- Lies between a Doppler log's aluminium case and the stainless steel plate that it hangs from, on a towed sonar body. The two metals must not touch in seawater.
- Datum: the log's axis. Its top is flat and 200 mm across.
- The plate is larger than that, and has a 90 mm window in the middle.
- Four M8 screws come down through the plate into the log, 80 mm to each side and 35 mm fore and aft. They are already insulated from the plate.
- Each screw clamps with 10 kN. The log weighs 16 kg; allow 4 g.
- The joint must stay tight, at up to 3,000 m.
- Two a year.

The pad has to insulate and must not creep, or the screws would lose their clamping force. Rubber or a soft plastic would slowly squeeze out, and phenolic laminate takes up water and swells; glass-epoxy laminate (G10) is stiff, takes up very little water and doesn't conduct.

It reaches to the edge of the log's 200 mm face and repeats the plate's 90 mm window, so the metals meet nowhere. That leaves about 24,800 mm2, on which four screws of 10 kN press with 1.6 MPa on average. The log's weight at 4 g, 630 N, is small beside that.

A thickness of 2 mm keeps the metals apart and adds little to the screws' length. The four holes are 9 mm, clear of the M8 screws, and leave 8 mm of material to the rim. Outline and holes are routed from sheet in one set-up.

CAD program (build123d, mm):

```python
"""Log pad. Lies between the Doppler log's aluminium case and its plate."""

from build123d import *

SIDES = (1, -1)  # port, starboard
PAD_T = 2
LOG_SCREW = (80, 35)
LOG_WINDOW_D = 90
CLEAR = {3: 3.4, 4: 4.5, 5: 5.5, 6: 6.6, 8: 9, 10: 11}


def corners(dx, dy):
    return [(sx * dx, sy * dy) for sx in SIDES for sy in SIDES]


LOG_R = 100

with BuildPart() as pad:
    with BuildSketch():
        Circle(LOG_R)
        Circle(LOG_WINDOW_D / 2, mode=Mode.SUBTRACT)
        with Locations(*corners(*LOG_SCREW)):
            Circle(CLEAR[8] / 2, mode=Mode.SUBTRACT)
    extrude(amount=PAD_T)

result = pad.part
```
